Two pairs of levers turn the main shaft of an overhead bus charger. One pair is pushed by the actuator, the other pulled by a spring can.
- Each pair lies on both sides of a 20 mm thick lug on the shaft and grips the actuator's or can's eye between its free ends.
- The eye turns on a 12 mm pin.
- The lug offers two holes for fitted bolts with 13 mm shanks, 140 and 205 mm from the pin, in line with it.
- Worst load: 9 kN at the pin, shared by the pair, at up to a right angle to the lever. It comes on and goes off at each charge, 400,000 times.
- No play at the bolts.

The same part should serve in all four places. It works outdoors, and we need 1,200 a year.

Each lever is a cantilever with 4.5 kN at its tip, so it should be deepest at the nearer bolt. There the moment is 4.5 × 140 = 630 Nm. I use 8 mm S355 plate and make it 54 mm deep at that bolt; less the 13 mm hole, the stress is about 164 MPa. From there it tapers to a 19 mm radius round the pin.

The bolts carry a couple over only 65 mm, so the nearer one sees 4.5 × 205 / 65 = 14.2 kN, or 136 MPa of bearing pressure. Loose holes would let the lever rock at every charge. All the holes are therefore reamed, in one jig, after laser cutting.

The outline is symmetrical about its length, so one flat part fits either side of both lugs. There's a second 12 mm hole 30 mm in from the pin.

The actuator's pair points straight at the 80 mm shaft, where the lug's weld runs. With a far end of 22 mm radius it would end 3 mm from the shaft, and a fillet of 5 mm or more would keep the levers off the lug. I therefore round the far end to 17 mm, which leaves 8 mm for the weld. The far bolt carries 14.2 - 4.5 = 9.7 kN, and 17 mm from its centre to the edge is enough for that.

CAD program (CadQuery, mm):

```python
"""Lever."""

from math import acos, atan2, cos, hypot, pi, sin
import cadquery as cq

PLATE = 8  # the lever's thickness
PIN = 12
LEVER_HOLES = (0, 140, 205)
LEVER_SPARE = 30
FITTED = 13


def span(a, b):
    return hypot(b[0] - a[0], b[1] - a[1])


def belt(*circles):
    """The outline that runs anticlockwise round circles (x, y, r); r is negative in a hollow corner."""
    normals = [atan2(b[1] - a[1], b[0] - a[0]) - acos((a[2] - b[2]) / span(a, b)) for a, b in zip(circles, circles[1:] + circles[:1])]
    on = lambda c, n: (c[0] + c[2] * cos(n), c[1] + c[2] * sin(n))
    outline = cq.Workplane("XY").moveTo(*on(circles[0], normals[-1]))
    for k, c in enumerate(circles):
        n0, n1 = normals[k - 1], normals[k]
        if c[2]:
            turn = (n1 - n0) % (2 * pi) if c[2] > 0 else -((n0 - n1) % (2 * pi))
            outline = outline.threePointArc(on(c, n0 + turn / 2), on(c, n1))
        outline = outline.lineTo(*on(circles[(k + 1) % len(circles)], n1))
    return outline.close()


tip, middle, end = LEVER_HOLES

# the far end is small, to clear the weld between lug and shaft
result = (
    belt((tip, 0, 19), (middle, -6, 21), (end, 0, 17), (middle, 6, 21))
    .extrude(PLATE)
    .faces(">Z")
    .workplane(origin=(0, 0, 0))
    .pushPoints([(tip, 0), (LEVER_SPARE, 0)])
    .hole(PIN)
    .faces(">Z")
    .workplane(origin=(0, 0, 0))
    .pushPoints([(middle, 0), (end, 0)])
    .hole(FITTED)
)
```
